Background: the electronics of an underwater vehicle lie in a dry tube. This part closes its rear end and is where nearly all leads enter. Datum: tube axis and end face, seen from outside.

- Tube: 100 mm outside. The mouth is 96.2 mm for the first 7 mm, then a 95 mm H8 seal bore to 22 mm deep. Three radial M3 screws sit 4.5 mm from the end, at 90 (top), 210 and 330 degrees.
- Outside pressure: 10 bar, in sea water.
- Seven motor sockets M10 (16 across flats), eight signal fittings M8 (13) and one battery socket M16 x 1.5 (22). All must be tightened singly.
- Inside, two M3 rods carry the electronics drawer, 37 mm to each side and 14 mm above the axis.
- It must come out for service and seal again.
- 30 a year.

Ten bar on a 95 mm bore pushes with 7.1 kN, inward, so the tube's end face takes it and the three M3 screws only keep the cap in. I turn a plug from 6061-T6 with a 100 mm flange, then mill and tap the holes and anodise it.

The plug is 20 mm long and 94.9 mm across, with two grooves for 2 mm O-rings squeezed 20%. Behind the 14.5 mm thick wall it is hollowed to 87 mm. As a solid disc that wall sees 1.24 x (47.5 / 14.5)² = 13 MPa; even three times that at the holes is far below yield.

The battery socket takes the centre, the eight M8 holes a 23 mm radius and the seven M10 holes a 38 mm radius, half a step apart. Hexagon corners then clear each other by at least 2 mm. The outer ring's top place stays empty, because an M10 hole there would cut into the top screw's thread.

The part in build123d (millimetres):

```python
"""Rear cap."""

import math
from build123d import *

Z = Vector(0, 0, 1)
SIDES = (1, -1)
PITCH = {2.5: 0.45, 3: 0.5, 4: 0.7, 5: 0.8, 6: 1, 8: 1.25, 10: 1.5, 16: 1.5}
SPIGOT_L, SPIGOT_PLAY, GROOVES, GROOVE_W, GROOVE_DEPTH = 20, 0.1, (10, 14.5), 2.7, 1.6
CAP_FLOOR, CAP_RIM, CAP_SCREW_Z, CAP_SCREW_ANGLES, CAP_THREAD = 8.5, 4, 4.5, (90, 210, 330), 7.5
LEAD_IN = (0.6, 1.6)  # 20 degrees
RELIEF_L = 7  # a tube's mouth is 0.4 wider than the free O-rings, which pass the screw holes untouched and meet the lead-in behind them
MAIN_D = 100
MAIN_BORE = 95
REAR_CAP_T = 6
MOTOR_SOCKET = (10, 16, 7)
SIGNAL_SOCKET = (8, 13, 7)
POD_SOCKET = (16, 22, 10)
MOTOR_RING, MOTOR_ANGLES = 38, {"well starboard": 0, "stern starboard": 45, "stern port": 135, "well port": 180, "bow port": 225, "aft": 270, "bow starboard": 315}
SIGNAL_RING, SIGNALS = 23, ["bow starboard hydrophone", "starboard lamp", "bow port hydrophone", "port lamp", "stern port hydrophone", "tether", "stern starboard hydrophone", "zoom camera"]
ROD_X = 37
ROD_RISE = 14


def seat(at, way=Z, x=None):
    """A place whose z points along way."""
    return Plane(origin=at, z_dir=way, x_dir=x).location


def polar(r, angle, z=0):
    return Vector(r * math.cos(math.radians(angle)), r * math.sin(math.radians(angle)), z)


def outline(corners):
    """A face from corners (x, y) or (x, y, radius)."""
    runs = []
    for before, corner, after in zip(corners[-1:] + corners[:-1], corners, corners[1:] + corners[:1]):
        p = Vector(*corner[:2])
        if len(corner) == 2:
            runs.append([p])
            continue
        a, b = ((Vector(*q[:2]) - p).normalized() for q in (before, after))
        half, r = math.acos(a.dot(b)) / 2, corner[2]
        runs.append([p + a * (r / math.tan(half)), p + (a + b).normalized() * (r / math.sin(half) - r), p + b * (r / math.tan(half))])
    edges = []
    for run, following in zip(runs, runs[1:] + runs[:1]):
        edges += [Edge.make_three_point_arc(*run)] if len(run) == 3 else []
        edges.append(Edge.make_line(run[-1], following[0]))
    return Face(Wire(edges))


def turned(profile, mode=Mode.ADD, plane=Plane.XZ):
    """Revolves corners (r, z) about z."""
    revolve(plane * outline(list(profile)), Axis(plane.origin, plane.y_dir), mode=mode)


def bosses(spots, way, d, length, mode=Mode.ADD):
    with Locations(*(seat(at, way) for at in spots)):
        Cylinder(d / 2, length, align=(Align.CENTER, Align.CENTER, Align.MIN), mode=mode)


def holes(spots, way, d, depth):
    bosses(spots, way, d, depth, Mode.SUBTRACT)


def tapped(spots, way, size, depth):
    """Blind tapped holes, drilled four pitches deeper than the thread."""
    holes(spots, way, size, depth)
    holes(spots, way, size - PITCH[size], depth + 4 * PITCH[size])


def spigot(bore, grooves=True):
    """Corners (r, z) of a cap's plug, from its tip up to the tube's end face at z = 0."""
    r, root = (bore - SPIGOT_PLAY) / 2, bore / 2 - GROOVE_DEPTH
    corners = [(r - LEAD_IN[0], -SPIGOT_L), (r, LEAD_IN[1] - SPIGOT_L)]
    for z in GROOVES[::-1] if grooves else ():
        corners += [(r, -z - GROOVE_W), (root, -z - GROOVE_W), (root, -z), (r, -z)]
    return corners + [(r, -RELIEF_L - 0.4), (r + LEAD_IN[0], 0.2 - RELIEF_L), (r + LEAD_IN[0], 0)]


def cap_screw_spots(bore):
    """Where each radial screw enters a plug's shoulder, and its way in."""
    return [(polar(bore / 2 + LEAD_IN[0], angle, -CAP_SCREW_Z), polar(-1, angle)) for angle in CAP_SCREW_ANGLES]


def cap(d, bore, thickness):
    """z points out of the tube, y up."""
    turned([(0, -CAP_FLOOR), (bore / 2 - CAP_RIM, -CAP_FLOOR), (bore / 2 - CAP_RIM, -SPIGOT_L), *spigot(bore), (d / 2, 0), (d / 2, thickness - 1), (d / 2 - 1, thickness), (0, thickness)])
    for at, way in cap_screw_spots(bore):
        tapped([at], way, 3, CAP_THREAD)


MOTOR_SOCKETS = [polar(MOTOR_RING, angle) for angle in MOTOR_ANGLES.values()]
SIGNAL_SOCKETS = [polar(SIGNAL_RING, 360 * (k + 0.5) / len(SIGNALS)) for k in range(len(SIGNALS))]

with BuildPart() as part:
    cap(MAIN_D, MAIN_BORE, REAR_CAP_T)
    for spots, (size, *_) in ((MOTOR_SOCKETS, MOTOR_SOCKET), (SIGNAL_SOCKETS, SIGNAL_SOCKET), ([Vector()], POD_SOCKET)):
        holes([p + Z * REAR_CAP_T for p in spots], -Z, size, REAR_CAP_T + CAP_FLOOR)
    tapped([(s * ROD_X, ROD_RISE, -CAP_FLOOR) for s in SIDES], Z, 3, CAP_THREAD)

result = part.part
```
